Where a robot's wrist bolts to its forearm, one small part has three jobs: it centres the two, holds a bearing in place, and carries a shaft seal.

Distances count from the joint face, forward into the wrist and back into the forearm.
- Both castings have a 55 mm bore. In the wrist, a bearing 30 x 55 x 13 sits in it with its rear face 6 forward.
- In the forearm the bore ends 6 back, at a floor with a 46 opening.
- A face O-ring of 55 bore lies round your part in a recess of the forearm's face, 61.6 across and 1.9 deep.
- A 30 mm shaft passes through. The seal is 30 x 47 x 7 and keeps the wrist's grease out of the forearm.

The shaft, with a second one that runs inside it and leans on it, pushes the bearing back with up to 370 N; wrist and load weigh 800 N. Make 60 a year.

Bearing face and forearm floor lie 12 mm apart, so a ring 12 long fills the gap and holds the bearing's outer ring when the joint is screwed up. It is faced to fit at assembly, because the depths of two castings add up. So it is turned 13 long, with the extra 1 mm at the seal's end: turned to 12 it would have nothing to face off, and in a gap deeper than 12 it would leave the bearing loose. After facing, that end's edges are broken again.

The outside is 55 less 0.04 and, once the ring is faced, has half its length in each casting. That centres the wrist, and the ring also forms the inner wall of the O-ring's groove.

Inside are three steps. At the bearing's end a 48 bore, 2 deep, lets the ring touch only the outer race. Then a shoulder of 43 backs the seal and still clears the shaft by 6.5. Last comes the seal's seat, 47 and 9 deep, or about 8 once faced, which leaves a 4 mm wall.

Turning suits it: seal seat and outside can be cut true to each other. C45 takes the press fit and the 800 N with ease.

CAD program (build123d, mm):

```python
"""Centring ring. z runs back from the wrist's centre; the joint face lies at z = 169."""

import math
from functools import cache
from typing import NamedTuple
from build123d import *

FLAT = Plane.XY
PITCH = {3: 0.5, 4: 0.7, 5: 0.8, 6: 1, 8: 1.25, 10: 1.5, 12: 1.75, 16: 2, 20: 2.5}
TAP_DRILL = {3: 2.5, 4: 3.3, 5: 4.2, 6: 5, 8: 6.8, 10: 8.5, 12: 10.2, 16: 14, 20: 17.5}
GREASE_PORT = (10, 1, 10)  # M10 x 1: diameter, pitch, depth of the thread
DRILL_POINT = 118
UNDER_REAMER = {"ream": 2, "ream in jig": 0.5}  # how much deeper the drill goes
THINNING = 0.02
PRESS = 0.02  # interference of a press fit
SLIP = 0.04  # play of a spigot
CUT = Mode.SUBTRACT


def polar(r, angle):
    return r * math.cos(math.radians(angle)), r * math.sin(math.radians(angle))


def corners(w, h, centre=(0, 0)):
    return tuple((centre[0] + x * w / 2, centre[1] + y * h / 2) for x, y in ((1, 1), (-1, 1), (-1, -1), (1, -1)))


def lead_in(d):
    return 1 if d > 100 else 0.5


def mouths(frame, *patterns):
    """The places of holes or screws, each with its z looking out."""
    return [frame * one.on.location * Pos(x, y, one.z) * Rot(0 if one.way > 0 else 180, 0, 0) for one in patterns for x, y in one.at]


class Round(NamedTuple):
    """A turned shape: steps (diameter, from, to) along z, outside and inside, and the chamfer on its corners."""
    outside: tuple
    inside: tuple = ()
    edge: float = 0.5

    def section(self):
        low, high = self.outside[0][1], self.outside[-1][2]
        hollow = list(self.inside) or [(0, low, high)]
        hollow = [(0, low, hollow[0][1])] * (hollow[0][1] > low) + hollow + [(0, hollow[-1][2], high)] * (hollow[-1][2] < high)
        sharp = [(d / 2, z) for d, a, b in self.outside for z in (a, b)] + [(d / 2, z) for d, a, b in reversed(hollow) for z in (b, a)]
        points = []
        for before, here, after in zip(sharp[-1:] + sharp, sharp, sharp[1:] + sharp[:1]):
            back, on = Vector(before) - Vector(here), Vector(after) - Vector(here)
            if here[0] > 0 and on.cross(back).Z > 0 and min(back.length, on.length) > 2.2 * self.edge:
                points += [tuple(Vector(here) + v.normalized() * self.edge)[:2] for v in (back, on)]
            else:
                points.append(here)
        return points


def outline(points, r=0, inset=0):
    """A sketch of a polygon with round corners."""
    with BuildSketch() as sketch:
        Polygon(*points, align=None)
        if inset:
            offset(amount=-inset, kind=Kind.INTERSECTION)
        if r:
            fillet(sketch.vertices(), r)
    return sketch.sketch


def prism(on, points, z0, z1, r=0, inset=0, mode=Mode.ADD):
    extrude(on.offset(z0) * outline(points, r, inset), z1 - z0, dir=on.z_dir, mode=mode)


def block(xs, ys, zs, r=0, mode=Mode.ADD):
    prism(FLAT, corners(xs[1] - xs[0], ys[1] - ys[0], (sum(xs) / 2, sum(ys) / 2)), *zs, r, mode=mode)


def spun(points, on=FLAT, mode=Mode.ADD):
    """Revolves a section of (radius, height) about the plane's normal."""
    revolve(on.location * Plane.XZ.location * outline(points), Axis(on.origin, on.z_dir), mode=mode)


@cache
def hole_shape(kind, d, depth):
    point = math.tan(math.radians(90 - DRILL_POINT / 2))
    section = [(0, 0), (d / 2, 0), (d / 2, -depth), (0, -depth)]
    if kind == "drill":
        section[-1] = (0, -depth - point * d / 2)
    if kind in ("tap", *UNDER_REAMER):
        core, deep = (TAP_DRILL[d] / 2, depth + math.ceil(3 * PITCH[d])) if kind == "tap" else (d / 2 - 0.1, depth + UNDER_REAMER[kind])
        section[-1:] = [(core, -depth), (core, -deep), (0, -deep - point * core)]
    if kind == "port":
        core, threaded = (d - GREASE_PORT[1]) / 2, GREASE_PORT[2]
        section[2:] = [(d / 2, -threaded), (core, -threaded), (core, -depth), (0, -depth - point * core)]
    if kind == "seat":
        section[1:2] = [(d / 2 + lead_in(d), 0), (d / 2, -lead_in(d))]
    with BuildPart() as hole:
        spun(section)
    return hole.part


def machine(cuts):
    """Takes the seats and holes out of the part."""
    for cut in cuts:
        if cut.kind == "slot":
            start, end = (cut.on.from_local_coords((*spot, cut.z)) for spot in cut.at)
            with BuildSketch(Plane(origin=(start + end) / 2, x_dir=end - start, z_dir=cut.on.z_dir)) as slot:
                SlotCenterToCenter((end - start).length, cut.d)
            extrude(slot.sketch, amount=-cut.way * cut.depth, mode=CUT)
        elif cut.kind != "face":
            shape = hole_shape(cut.kind, cut.d, cut.depth)
            with Locations(*mouths(Location(), cut)):
                add(shape, mode=CUT)


def key_seat(key, mode=CUT):
    """The seat is P9: the key is driven in."""
    add(key.place(Location()) * make_key(key, PRESS * (mode == CUT)), mode=mode)


def hub_keyway(key, z0, z1):
    block((0, key.hub()), (-key.width / 2, key.width / 2), (z0, z1), mode=CUT)


def tooth_half_angle(module, count, r, thinning=THINNING):
    """Half the angle that an involute tooth of 20 degrees spans at radius r."""
    base = module * count / 2 * math.cos(math.radians(20))
    involute = lambda a: math.tan(a) - a
    return (math.pi / 2 - thinning) / count + involute(math.radians(20)) - involute(math.acos(min(base / r, 1)))


def tooth_gaps(teeth):
    """Cuts the gaps of a spur gear; the first tooth stands on +x."""
    m, count = teeth.module, teeth.count
    root, tip = m * (count / 2 - 1.25), m * (count / 2 + 1.1)
    start = max(root, m * count / 2 * math.cos(math.radians(20)))
    flank = [polar(r, 180 / count - math.degrees(tooth_half_angle(m, count, r))) for r in (start, 0.6 * start + 0.4 * tip, tip)]
    foot = polar(root, math.degrees(math.atan2(flank[0][1], flank[0][0])))
    with BuildSketch() as gap:
        with BuildLine():
            ThreePointArc(*flank)
            Polyline(flank[-1], (tip + m, 0), (flank[-1][0], -flank[-1][1]))
            ThreePointArc(*[(x, -y) for x, y in flank])
            Polyline((flank[0][0], -flank[0][1]), *([(foot[0], -foot[1]), foot] if start > root else []), flank[0])
        make_face()
    one = Solid.extrude(gap.sketch.face().moved(Pos(0, 0, teeth.low)), (0, 0, teeth.high - teeth.low))
    with Locations(*[Rot(0, 0, (k + 0.5) * 360 / count) for k in range(count)]):
        add(one, mode=CUT)


@cache
def make_key(shape, narrower=0):
    with BuildPart() as key:
        with BuildSketch():
            SlotOverall(shape.length, shape.width - narrower)
        extrude(amount=shape.sizes()[0])
    return key.part


WRIST_FACE = 169  # behind the wrist centre
CENTRING_D = 55
NECK_SEAL = (30, 47, 7)
FACING_STOCK = 1  # at the seal's end; break that end's edges again after facing
RING_END = WRIST_FACE + 6 + FACING_STOCK  # as turned; the forearm's floor lies 6 behind the joint face
CENTRING_RING = Round(((CENTRING_D - SLIP, 163, RING_END),), ((48, 163, 165), (43, 165, 167), (NECK_SEAL[1], 167, RING_END)))  # it also holds the neck's rear bearing, and is faced to fit
shape = CENTRING_RING
cuts = ()
teeth = None
keys = ()
keyway = None
groove = None
spline = None

with BuildPart() as piece:
    spun(shape.section())
    if groove or spline:
        d, low, high = groove or spline.run_out()
        spun([(d / 2, low), (d, low), (d, high), (d / 2, high)], mode=CUT)
    for row in filter(None, (teeth, spline)):
        tooth_gaps(row)
    machine(cuts)
    for key in keys:
        key_seat(key)
    if keyway:
        hub_keyway(keyway, *next(step[1:] for step in shape.inside if abs(step[0] - keyway.d) < 0.1))

result = piece.part
```
